Needed: the middle layer of a servo's body, 20,000 a year. It holds the motor, cools it and houses the control board. Heights are from its lower seam, positions from its centre.

- Outside 40.5 × 20.5 mm; the upper seam is at 12 mm.
- A 17.0 mm motor can passes right through at x = −9.7 and gives off 2.6 W.
- A 1.0 mm board lies with its underside at 1.5 mm, from x = −2.85 to 19.05 and y = ±9.05. Notched round the motor, it's pushed upward.
- A sensor 9.5 mm across hangs at x = 10.3, down to 8.7 mm. Its lugs reach y = ±8.1.
- Four M2 screws pass through at (±17.6, ±7.6).
- At both seams the neighbour has a lip 1.3 mm high, its outer face 1.15 mm in from the outside. A 0.6 mm rubber ring lies round it.
- Dust and splashes stay out.

Heat decides the material: 2.6 W has to leave through this layer, so it is aluminium. The motor bore, board bay and screw channels all run straight through, which suits an extrusion in 6063-T6. It is sawn, milled and anodised.

The bore is finished to 17.04 mm, close enough to pass heat and still slide over the can. A 0.3 mm chamfer leads the can in. The outer walls are 1.1 mm round the board bay, which leaves room for the sensor's lugs. The screw channels open into the voids, so the die needs no thin separate cores for them.

Each end is recessed 1.5 mm deep and 1.05 mm in from the outside, giving the lip 0.1 mm of play. A rebate 0.45 mm deep squeezes the 0.6 mm ring by a quarter.

The board's pocket is milled from below. Metal left above it, round the motor and at the corners, forms the ledges that it is pushed against.

The model, in CadQuery:

```python
"""Middle case. Z counts from the servo's base, so the lower seam lies at 5.5 and the upper one at 17.5."""

import math
import cadquery as cq

LENGTH = 40.5
WIDTH = 20.5
CASE_Z = 5.5
DECK_Z = 17.5
CORNER_R = 0.8
WALL = 1.0
SEAM_WALL = 1.05
LIP_ROOM = 1.5
LAND = 0.4
REBATE = 0.45
SCREW_X, SCREW_Y = 17.6, 7.6
CORNERS = [(sx * SCREW_X, sy * SCREW_Y) for sx in (-1, 1) for sy in (-1, 1)]
# gears: module, teeth
MOTOR_PINION, FIRST_WHEEL = (0.3, 12), (0.3, 48)
THIRD_PINION, OUTPUT_WHEEL = (0.5, 12), (0.5, 32)


def centres(pinion, wheel):
    module, pinion_teeth = pinion
    _, wheel_teeth = wheel
    return module * (pinion_teeth + wheel_teeth) / 2


OUTPUT_X = 10.3
CENTRE_X = OUTPUT_X - centres(THIRD_PINION, OUTPUT_WHEEL)
MOTOR_X = CENTRE_X - centres(MOTOR_PINION, FIRST_WHEEL)
BREAK = 0.1
MOTOR_BORE, RING_R, LEDGE_R, CASE_WALL = 17.04, 9.8, 3.2, 1.1
CHANNEL_D, CHANNEL_GAP, END_BAY_X, END_BAY_W, BAY_R = 2.4, 1.6, -16.4, 11.0, 0.5
BOARD_T = 1.0
BOARD_HORN = -3.0
BOARD_Z = CASE_Z + LIP_ROOM  # it lies in a pocket of the aluminium case, beyond the bottom cover's lip


def outline(inset, z, height):
    """The case's plan, drawn in by inset; inner outlines turn about the corner screws."""
    return (
        cq.Workplane("XY", origin=(0, 0, z))
        .rect(LENGTH - 2 * inset, WIDTH - 2 * inset)
        .extrude(height)
        .edges("|Z")
        .fillet(WIDTH / 2 - SCREW_Y - inset if inset else CORNER_R)
    )


def columns(radius, height):
    """Four corner columns, each tied to both walls."""
    return (
        cq.Workplane("XY")
        .pushPoints([(x + math.copysign(WALL, x), y + math.copysign(WALL, y)) for x, y in CORNERS])
        .rect(2 * (radius + WALL), 2 * (radius + WALL))
        .extrude(height)
        .edges("|Z")
        .fillet(radius)
    )


def case_voids(bore, height):
    """The extrusion's two voids: motor pocket with end bay, and the electronics bay. The screw channels open into them."""
    inner_x, inner_y = LENGTH / 2 - CASE_WALL, WIDTH / 2 - CASE_WALL
    bay_x = BOARD_HORN - WALL
    electronics_bay = (
        cq.Workplane("XY")
        .center((bay_x + inner_x) / 2, 0)
        .rect(inner_x - bay_x, 2 * inner_y)
        .extrude(height)
        .cut(cq.Workplane("XY").center(MOTOR_X, 0).circle(RING_R).extrude(height))
        .cut(columns(LEDGE_R, height))
        .edges("|Z")
        .filter(lambda e: abs(e.Center().y) > inner_y - BREAK or e.Center().x > inner_x - BREAK)
        .fillet(BAY_R)
    )
    end_bay = (
        cq.Workplane("XY")
        .center((END_BAY_X - inner_x) / 2, 0)
        .rect(END_BAY_X + inner_x, END_BAY_W)
        .extrude(height)
        .edges("|Z")
        .fillet(BAY_R)
    )
    motor_pocket = cq.Workplane("XY").center(MOTOR_X, 0).circle(bore / 2).extrude(height)
    channels = cq.Workplane("XY").pushPoints(CORNERS).circle(CHANNEL_D / 2).extrude(height)
    gaps = (
        cq.Workplane("XY")
        .pushPoints([(-SCREW_X, 0), (SCREW_X, 0)])
        .rect(CHANNEL_GAP, 2 * SCREW_Y)
        .extrude(height)
    )
    return electronics_bay.union(gaps).union(channels).union(end_bay).union(motor_pocket)


def board_pocket(z, height):
    """The pocket that locates the board."""
    end, half = LENGTH / 2 - SEAM_WALL, WIDTH / 2 - SEAM_WALL
    return (
        cq.Workplane("XY", origin=((BOARD_HORN + end) / 2, 0, z))
        .rect(end - BOARD_HORN, 2 * half)
        .extrude(height)
        .edges("|Z")
        .fillet(half - SCREW_Y)
    )


case = outline(0, CASE_Z, DECK_Z - CASE_Z).cut(case_voids(MOTOR_BORE, DECK_Z))
# each end takes a lip and a gasket
for z, way in ((CASE_Z, 1), (DECK_Z, -1)):
    case = case.cut(outline(SEAM_WALL, z, way * LIP_ROOM))
    case = case.cut(outline(LAND, z, way * REBATE))
case = case.cut(board_pocket(BOARD_Z, BOARD_T))
lead_in = cq.Solid.makeCone(
    MOTOR_BORE / 2, MOTOR_BORE / 2 + 0.3, 0.3, pnt=cq.Vector(MOTOR_X, 0, DECK_Z - LIP_ROOM - 0.3)
)
case = case.cut(cq.Workplane(obj=lead_in))

result = case
```
